Four power outlets sit one above the other in the side of a hire generator. They have to lie below the wall's surface, so that nothing is knocked off in transport. This part holds them.

The wall's opening is 165 × 626 mm; datum is its middle. A flat steel frame, which lies on the wall's outer face, meets the part's front rim, and a steel terminal housing meets its back.

| Outlet | Height | Body through the mounting face | Flange | M4 screws at | Stands out |
|---|---|---|---|---|---|
| 16 A | +222 | 57.6 | 76 square | ±30 | 54 |
| 32 A | +89 | 64.6 | 84 | ±34 | 64 |
| 63 A | −50 | 71.6 | 106 | ±45 | 92 |
| 125 A | −221 | 83.6 | 116 | ±50 | 100 |

Sizes are in mm. The screws go in from the front, and their backs can't be reached. Allow 300 N when a plug is pulled. Outdoors. Yearly need: 300.

The tallest outlet stands out 100 mm and must end below the wall. A box 112 mm deep with a 2 mm floor leaves 110 mm, so its closed lid lies 10 mm inside.

I make it a tray of 2 mm DC01, laser cut and folded on four sides, with the open side outward. At 161 × 622 mm it passes the wall's opening with 2 mm on each side. A drawn box would need a deep press tool, too much for 300 a year.

The floor has four round holes of 58, 65, 72 and 84 mm, each 0.4 mm over its outlet's body. The square flanges rest on the steel round them, so pushing a plug home loads the floor and not the screws. Pulling gives 300 / 4 = 75 N a screw, which M4 threads tapped in the 2 mm floor can hold with almost three turns. No nuts are needed behind. The box is powder coated after welding, with the threads masked.

Walls no longer than their bends would leave a slit of 2.8 mm at each corner, and rain would run through the lower two into the generator. Above the bends each wall therefore runs 1.8 mm further at both ends, which leaves 0.3 mm, and the corners are welded tight down to the floor. At the foot of each corner the weld also fills the hole between the bends, which is up to 2.8 mm wide.

CAD program (CadQuery, mm):

```python
"""Socket box. The origin is the middle of the floor's back; y points outward."""

import cadquery as cq

SHEET = 2  # thickness of the sheet, bent to an inside radius of the same size
BEND = 2 * SHEET  # outside radius of such a bend
CORNER_GAP = 0.2  # each wall ends so far from the inner face of the next; the corners are welded tight
SOCKET_BOX, SOCKET_BOX_Z = (161, 622, 112), 938  # wide, high, deep
SOCKETS = {16: (1160, 82, 54, 76, 56.1, 48.8, 26.5, 5, 37), 32: (1027, 94, 64, 84, 63.4, 55.6, 30.3, 6, 45),
           63: (888, 104, 92, 106, 69.5, 61.5, 36.5, 8, 67), 125: (717, 120, 100, 116, 81.5, 72.5, 42.5, 10, 71)}
SOCKET_SCREW_IN = 8


def block(wide, high, deep, bends, radius):
    """A block standing on y = 0, with its two floor edges along one axis rounded."""
    return (
        cq.Workplane("XY")
        .box(wide, deep, high, centered=(True, False, True))
        .edges(f"|{bends} and <Y")
        .fillet(radius)
    )


def tray(wide, high, deep):
    """A face with all four edges folded back."""
    sides = block(wide, high - 2 * BEND, deep, "Z", BEND).cut(
        block(wide - 2 * SHEET, high - 2 * BEND, deep, "Z", SHEET).translate((0, SHEET, 0))
    )
    ends = block(wide - 2 * BEND, high, deep, "X", BEND).cut(
        block(wide - 2 * BEND, high - 2 * SHEET, deep, "X", SHEET).translate((0, SHEET, 0))
    )
    folded = sides.union(ends)
    rise, short = deep - BEND, 2 * (SHEET + CORNER_GAP)
    for s in (-1, 1):  # above the bends the walls run on to the corners
        side = cq.Workplane("XY").box(SHEET, rise, high - short, centered=(True, False, True))
        end = cq.Workplane("XY").box(wide - short, rise, SHEET, centered=(True, False, True))
        folded = folded.union(side.translate((s * (wide - SHEET) / 2, BEND, 0)))
        folded = folded.union(end.translate((0, BEND, s * (high - SHEET) / 2)))
    return folded


wide, high, deep = SOCKET_BOX
part = tray(wide, high, deep)
for z, _, _, face, shroud, *_ in SOCKETS.values():
    pitch = face - 2 * SOCKET_SCREW_IN
    floor = cq.Workplane("XZ", origin=(0, 0, z - SOCKET_BOX_Z))
    part = part.cut(floor.circle((round(shroud) + 2) / 2).extrude(SHEET + 1, both=True))
    part = part.cut(floor.rarray(pitch, pitch, 2, 2).circle(4 / 2).extrude(SHEET + 1, both=True))  # tapped M4

result = part
```
